- Sits on a small gearmotor and drives the gear that opens and closes a robot's jaws.
- Mating gear: acetal, 50 teeth, module 1, 20° pressure angle, its axis 40 mm away. Its teeth lie from 3 to 9 mm off the motor's mounting plate, which is the datum.
- Motor shaft: 4 mm, with a flat 1.5 mm from its centre. It ends 17 mm off the plate, and the flat covers its outer 12 mm.
- Two screw heads, 1.7 mm high, stand on the plate 8.5 mm from the shaft.
- Torque about 0.2 N m, 0.33 N m at the peak, both ways, in short runs.
- The gear cover leaves a radius of 18 mm, and 23.9 mm of depth from the plate.
- Some dust; little grease.
- Must come off the shaft for repair.
- One a year.

Centre distance and module leave no choice of teeth: 2 × 40 − 50 = 30. The outside is then 32 mm, 2 mm clear of the cover all round.

At the peak the teeth carry only 0.33 / 0.015 = 22 N over a width of 6 mm, so strength does not pick the material. Brass does not rust, runs well against acetal with little grease, and is easy to turn and hob. Each tooth is cut 0.08 mm thin, 0.04 mm on either flank, so the pair does not bind.

The gear must come off again, so a set screw on the shaft's flat holds it. A hub 16 mm across and 8 mm long stands on the side away from the plate, where a hex key can reach it and the motor's screw heads are not in the way. It ends level with the shaft. An M3 × 6 screw on the flat ends 7.5 mm from the centre, so it stays just inside the hub's 8 mm radius.

The model, in FreeCAD:

```python
"""Jaw pinion. z = 0 is the toothed face, 3 mm off the motor's mounting plate; z runs away from the plate."""

import math
import FreeCAD as App
import Part
from FreeCAD import Vector

PINION_TEETH = 30
GEAR_W = 6
GEAR_PLAY = 0.08
HEIGHT = 14
HUB_D = 16
BORE_D = 4


def polar(r, angle):
    return Vector(r * math.cos(math.radians(angle)), r * math.sin(math.radians(angle)), 0)


def gear_face(module, teeth, backlash):
    """Involute teeth of 20 degrees, the first on +x."""
    pitch = module * teeth / 2
    base, root, tip = pitch * math.cos(math.radians(20)), pitch - 1.25 * module, pitch + module

    def involute(r):
        angle = math.acos(min(base / r, 1))
        return math.tan(angle) - angle

    def half(r):
        return math.degrees((math.pi * module / 2 - backlash) / (2 * pitch) + involute(pitch) - involute(r))

    edges = []
    for k in range(teeth):
        at = 360 * k / teeth
        rising = [polar(r, at - half(r)) for r in (root, pitch, tip)]
        falling = [polar(r, at + half(r)) for r in (tip, pitch, root)]
        edges += [
            Part.Arc(*rising).toShape(),
            Part.makeLine(rising[-1], falling[0]),
            Part.Arc(*falling).toShape(),
            Part.makeLine(falling[-1], polar(root, at + 360 / teeth - half(root))),
        ]
    return Part.Face(Part.Wire(edges))


def make_jaw_pinion():
    gear = gear_face(1, PINION_TEETH, GEAR_PLAY).extrude(Vector(0, 0, GEAR_W))
    hub = Part.makeCylinder(HUB_D / 2, HEIGHT - GEAR_W, Vector(0, 0, GEAR_W))
    hub = hub.makeChamfer(0.5, [e for e in hub.Edges if e.CenterOfMass.z > HEIGHT - 0.1])
    part = gear.fuse(hub).removeSplitter()

    bore = Part.makeCylinder(BORE_D / 2, HEIGHT + 2, Vector(0, 0, -1))
    cross_hole = Part.makeCylinder(3 / 2, 10, Vector(0, 0, 10), Vector(1, 0, 0))
    return part.cut(bore).cut(cross_hole)


result = make_jaw_pinion()
Part.show(result)
```
